Two taper roller bearings on a gearbox shaft are drawn together by a locknut. This part keeps their inner rings apart, and its length decides how tightly the bearings run.
- Shaft: 40.02 mm.
- The small faces of the inner rings are about 50 mm across and stand 32 mm apart at the middle setting.
- A fixed carrier with a 69 mm bore surrounds the part, which turns with the shaft at 787 rpm.
- The nut clamps with about 20 kN.
- The length must be adjustable to the bearings at assembly.
- Runs in gear oil; 300 a year.

A plain ring does this, and the fewer its faces the easier it is to fit. I turn it from C45 tube: 40.2 mm bore, 48 mm outside, 33 mm long.

The bore has about 0.2 mm of play on the shaft, so the ring slides on by hand and its end faces alone set the bearings. At 48 mm outside it stays within the rings' 50 mm faces, clear of the cages, with 10.5 mm to the carrier. Inside the 0.5 mm chamfers the end faces measure about 400 mm², so 20 kN presses them with 50 MPa. Soft C45 carries that without settling.

The fitter measures the bearings and grinds one end to suit. Taking length off lets the inner rings come closer and tightens the pair. An unhardened ring is quick to grind.

A ring turned to 32 mm, the middle setting, would have no length to spare: a pair that needs more would get too short a ring and run too tight. So I turn it 33 mm long, which leaves 1 mm to grind off at the middle setting. That takes the 0.5 mm chamfers off the ground end, so the fitter breaks its new edges, by 0.5 mm at most.

The model, in build123d:

```python
"""Preload spacer."""

import math
from collections import namedtuple
from build123d import *

Taper = namedtuple("Taper", "bore outer width cone cup corner roller count angle lean apex middle")
PINION_BEARING = Taper(40, 80, 24.75, 23, 19, 1.5, 9.4, 17, 13.86, 12, -128.7, 144.4)  # 32208
PINION_BACK = 92
FIRST_HUB = 170
PRELOAD_SPACER = (PINION_BACK + PINION_BEARING.cone, FIRST_HUB - PINION_BEARING.cone)  # the room between the inner rings at the middle setting
GRINDING_STOCK = 1  # the fitter grinds it off one end, to suit the bearings


def stepped(start, *steps, edge=1.0, bore=False):
    """A turned outline of (diameter, z) from steps (diameter, end); every outer corner is chamfered."""
    side, points = -1 if bore else 1, []
    for k, (d, end) in enumerate(steps):
        drops = [side * (d - steps[n][0]) / 2 if 0 <= n < len(steps) else 2 * edge for n in (k - 1, k + 1)]
        first, last = [min(edge, math.floor(drop * 6) / 10) if drop > 0.45 else 0 for drop in drops]
        points += [(d - 2 * side * first, start), (d, start + first)] if first else [(d, start)]
        points += [(d, end - last), (d - 2 * side * last, end)] if last else [(d, end)]
        start = end
    return points


def half_section(outside, inside=None):
    """The sketch that is revolved about Z, between two outlines of (diameter, z)."""
    inside = inside or [(0, outside[0][1]), (0, outside[-1][1])]
    with BuildSketch(Plane.XZ) as sketch:
        Polygon(*[(d / 2, z) for d, z in outside + inside[::-1]], align=None)
    return sketch.sketch


def turned(outside, inside=None):
    with BuildPart() as part:
        revolve(half_section(outside, inside), Axis.Z)
    return part.part


def sleeve(bore, outer, start, end, edge=0.5):
    return stepped(start, (outer, end), edge=edge), stepped(start, (bore, end), edge=edge, bore=True)


PINION_SPACER = sleeve(PINION_BEARING.bore + 0.2, 48, PRELOAD_SPACER[0], PRELOAD_SPACER[1] + GRINDING_STOCK)

result = turned(*PINION_SPACER)
```
